Position switches are screwed to a slotted rail on an air cylinder, and this nut holds each screw. Datum: the underside of the rail's lips; plus is outward.
- Channel under the lips: 5.8 mm wide, 1.9 mm deep, open at the rail's end
- Lips: 1.1 mm thick, 4.3 mm apart
- On the lips stands a 4 mm spacer with a Ø4.2 hole.
- An M3 × 8 screw comes through 1.5 mm of washers and a switch lug from 0 to 3 mm thick. It must hold by at least 2 mm of thread in every case.
- The nut slides freely until tightened, and can't turn.
- Clamp force: up to 1 kN
- 40,000 a year, two for each cylinder

The thickest lug decides the shape. The screw's tip then stops at 5.1 + 3 + 1.5 − 8 = 1.6 mm, outside the lips, where a flat nut in the channel would never meet it. So the nut has a Ø4 neck that rises 4.5 mm, through the slot and into the spacer, and the screw enters it by 2.9 mm. The neck stops 0.6 mm below the spacer's top, so the washer still clamps the spacer.

The head is 1.5 mm thick and Ø9, trimmed to 5.5 mm across. It slides in the channel, but jams against the walls when it tries to turn.

A round head with a neck is natural work for cold heading in C10C wire; it is then trimmed, drilled, tapped M3 right through and zinc plated. The weak spot is the neck's 0.5 mm wall: 1,000 N over 5.5 mm² is about 180 MPa, so the screw needs a light hand.

CAD program (build123d, mm):

```python
"""Rail nut. The face that bears under the rail's lips lies on z = 0, with the rail along X."""

from build123d import *

M3_D = 3
RAIL_NUT_D, RAIL_NUT_AF, RAIL_NUT_T, RAIL_NUT_R = 9, 5.5, 1.5, 0.2  # its head lies under the lips
RAIL_NECK_D, RAIL_NECK_H = 4, 4.5  # its neck rises into the spacer, so that the screw enters it by 2.9 over the thickest lug


def rail_nut_section():
    """Half section of the rail nut as it is headed."""
    head, neck = RAIL_NUT_D / 2, RAIL_NECK_D / 2
    with BuildSketch() as section:
        Polygon((0, -RAIL_NUT_T), (head, -RAIL_NUT_T), (head, 0), (neck, 0), (neck, RAIL_NECK_H), (0, RAIL_NECK_H), align=None)
        fillet(section.vertices().filter_by(lambda corner: corner.X > 0.01), RAIL_NUT_R)
    return Plane.XZ * section.sketch


with BuildPart() as nut:
    revolve(rail_nut_section(), Axis.Z)
    Box(2 * RAIL_NUT_D, RAIL_NUT_AF, 2 * RAIL_NUT_D, mode=Mode.INTERSECT)
    Hole(M3_D / 2)

result = nut.part
```
